The adjusting spindle of a small compass carries a wheel at its middle and moves two nuts equally, in opposite directions. Datum is the middle of its length.

The wheel is 1.8 mm thick and centred there. It has a Ø2.9 bore from one face to 0.65 mm past the middle, then a Ø2.1 hole, and must be fixed against turning. The nuts are M2 x 0.4, right-hand on one side and left-hand on the other, each with 3.2 mm of thread. Their outer faces travel from 6.1 to 14.1 mm from the middle, and the spindle must stop them at 14.1. Wheel and nuts all go on from the ends.

Each nut normally pushes outward with 3 N; loads on the points can raise this to 12 N or reverse it to 4 N. The case is 35 mm wide. Indoor use, damp hands, 50,000 a year.

Steel wire of grade C10C can be headed and rolled without cutting, and is soft enough to peen later. A seat 3 mm in diameter and 1.3 mm long is upset in the middle and knurled. It is 0.1 mm larger than the wheel's bore, so it grips, and 0.15 mm chamfers lead it in. The 2 mm threads pass through the wheel's smaller hole.

Plain shanks of 1.7 mm, the blank size for rolling, run 0.6 mm out from the seat. From there the threads run to 14.1 mm on each side, right-hand on one and left-hand on the other.

The ends can only be enlarged once the nuts are on. They are then peened to 2.4 mm in diameter and 0.9 mm long, rounded at 0.7 mm, which leaves a 0.2 mm shoulder to stop each nut. Overall length is 30 mm. The spindle is blackened and oiled, which adds little to the threads.

CAD program (CadQuery, mm):

```python
"""Spindle."""

import cadquery as cq

THREAD, PITCH = 2, 0.4  # M2 x 0.4
BLANK_D, RUNOUT = 1.7, 1.5 * PITCH  # plain shank of a rolled thread; it gives a pitch diameter that is within 6g
SPINDLE_L = 30
PEEN_D, PEEN_L, PEEN_R = 2.4, 0.9, 0.7  # both ends are peened over once the nuts are on, and stop them wide open
SEAT_D, SEAT_L, SEAT_EDGE = 3, 1.3, 0.15  # knurled seat with a lead-in

# right-hand thread on +z, left-hand on -z
spindle = (
    cq.Workplane("XY")
    .circle(SEAT_D / 2)
    .extrude(SEAT_L / 2)
    .faces(">Z")
    .edges()
    .chamfer(SEAT_EDGE)
    .faces(">Z")
    .workplane()
    .circle(BLANK_D / 2)
    .extrude(RUNOUT)
    .faces(">Z")
    .workplane()
    .circle(THREAD / 2)
    .extrude((SPINDLE_L - SEAT_L) / 2 - RUNOUT - PEEN_L)
    .faces(">Z")
    .workplane()
    .circle(PEEN_D / 2)  # peened ends
    .extrude(PEEN_L)
    .faces(">Z")
    .edges()
    .fillet(PEEN_R)
    .mirror("XY", union=True)
)

result = spindle
```
